A thumb or finger presses this key in the side of a pistol handle, and it works a small switch inside. Measure from the handle's middle plane outward. The handle's wall runs from 10 to 12 mm and has a round-ended opening of 20 × 12 mm. The switch's knob, 3.5 mm across, is centred behind it with its top at 5.8 mm; it clicks at 5 N after at most 0.25 mm. A soft foam dot, 4 mm across and 1.5 mm thick, goes between key and knob and should be squeezed to 1 mm, to take up scatter in the parts. The key must not fall out, and must be found by touch. 600 are needed each year.

The key has to float in its opening, stay captive and meet the switch without rattling. I print it in PA12 powder, dyed black; the foam absorbs the scatter of that process, so nothing needs trimming.

The cap is a slot shape, 19.5 × 11.5 mm, with 0.25 mm of clearance all round. It stands 1.2 mm out of the wall, with a 0.8 mm rounded edge, so the finger finds it without looking.

Inside, a 1 mm flange of 21.5 × 13.3 mm is wider than the opening by at least 0.65 mm on each side. It rests against the wall and keeps the key in.

A 4.4 mm plunger reaches down to 6.8 mm from the middle plane. That is 1 mm above the knob, just the squeezed height of the foam, which is stuck to the plunger's end. The foam also holds the flange lightly against the wall when nobody presses.

The model, in build123d:

```python
"""Side button."""

from build123d import *

GRIP_W = 24
GRIP_WALL = 2
BUTTON_SIZE = (19.5, 11.5)
BUTTON_PROUD = 1.2
GRIP_BOARD_T = 1.6
SWITCH_H = 5
PAD_FITTED = 1
DOWN = (Align.CENTER, Align.CENTER, Align.MAX)

inner = GRIP_W / 2 - GRIP_WALL
with BuildPart() as button:  # z = 0 in the grip's middle plane
    with BuildSketch(Plane.XY.offset(inner)):
        SlotOverall(*BUTTON_SIZE, rotation=90)
    extrude(amount=GRIP_WALL + BUTTON_PROUD)
    fillet(button.edges().group_by(Axis.Z)[-1], 0.8)
    with BuildSketch(Plane.XY.offset(inner)):  # flange and plunger
        SlotOverall(BUTTON_SIZE[0] + 2, BUTTON_SIZE[1] + 1.8, rotation=90)
    extrude(amount=-1)
    with Locations((0, 0, inner)):
        Cylinder(2.2, inner - PAD_FITTED - SWITCH_H - GRIP_BOARD_T / 2, align=DOWN)

result = button.part
```
